A hand-held control pendant has a hoop of 8 mm steel rod around its switches, to take the blows when it is knocked about. Four small supports carry the hoop; design one. The pendant's case is 1.5 mm steel sheet, its side wall upright, with its upper edge as datum. The rod's centre runs parallel to that wall, 14 mm outside it and 24 mm above its edge. The support must not cover the front panel, which lies on the case flush with the wall. Allow for a knock of 150 N from any side on a single support. Hoop and case are both steel and get one coat of paint together. 240 a year.

The hoop sits outside and above the wall, so the support is an angle: one leg up the wall, the other out under the rod. It is laser-cut from 3 mm S235, 14 mm wide, and folded once.

The upright leg is 36 mm long. Sixteen of these lie against the case for the weld, and 20 bring the top to the rod's underside. The other leg reaches 20 mm out, 2 mm past the rod, which leaves a ledge for the weld there.

A sideways knock, square to the wall, gives 171 MPa: 150 N x 24 mm on a section modulus of 21 mm³. The worst comes aslant, inward and up or outward and down. The rod's centre is 27 mm from the middle of the leg at the wall's edge, and 150 N x 27 mm gives 193 MPa, below the 235 at which the steel yields. In 2 mm sheet the sideways knock alone would give 386 MPa and the leg would bend. Because the leg stands outside the wall, the front panel still lifts off. Steel welds directly to hoop and case and takes the same paint.

CAD program (FreeCAD, mm):

```python
"""Guard stay, one of the hoop's supports. y = 0 is the wall's outer face; z = 0 is the rod's underside, 20 mm above the wall's upper edge."""

import math

import FreeCAD as App
import Part
from FreeCAD import Vector

PENDANT_W = 112
PENDANT_H = 68
GUARD_W = 140
GUARD_D = 8
GUARD_Z = 92
STAY_W = 14
STAY_T = 3


def folded(length, height, t, r):
    """Section of folded sheet in the YZ plane; its outer faces lie on y = 0 and z = 0."""
    c = r + t  # bend centre at y = c, z = -c
    k = math.sqrt(0.5)
    outer_bend = Part.Arc(
        Vector(0, c, 0), Vector(0, c - c * k, -c + c * k), Vector(0, 0, -c)
    )
    inner_bend = Part.Arc(
        Vector(0, t, -c), Vector(0, c - r * k, -c + r * k), Vector(0, c, -t)
    )
    edges = [
        Part.LineSegment(Vector(0, length, 0), Vector(0, c, 0)).toShape(),
        outer_bend.toShape(),
        Part.LineSegment(Vector(0, 0, -c), Vector(0, 0, -height)).toShape(),
        Part.LineSegment(Vector(0, 0, -height), Vector(0, t, -height)).toShape(),
        Part.LineSegment(Vector(0, t, -height), Vector(0, t, -c)).toShape(),
        inner_bend.toShape(),
        Part.LineSegment(Vector(0, c, -t), Vector(0, length, -t)).toShape(),
        Part.LineSegment(Vector(0, length, -t), Vector(0, length, 0)).toShape(),
    ]
    return Part.Face(Part.Wire(edges))


reach, drop = (GUARD_W - PENDANT_W + GUARD_D) / 2, GUARD_Z - GUARD_D / 2 - PENDANT_H + 16
section = folded(reach + 2, drop, STAY_T, STAY_T)
stay = section.translated(Vector(-STAY_W / 2, 0, 0)).extrude(Vector(STAY_W, 0, 0))

result = stay
Part.show(result)
```
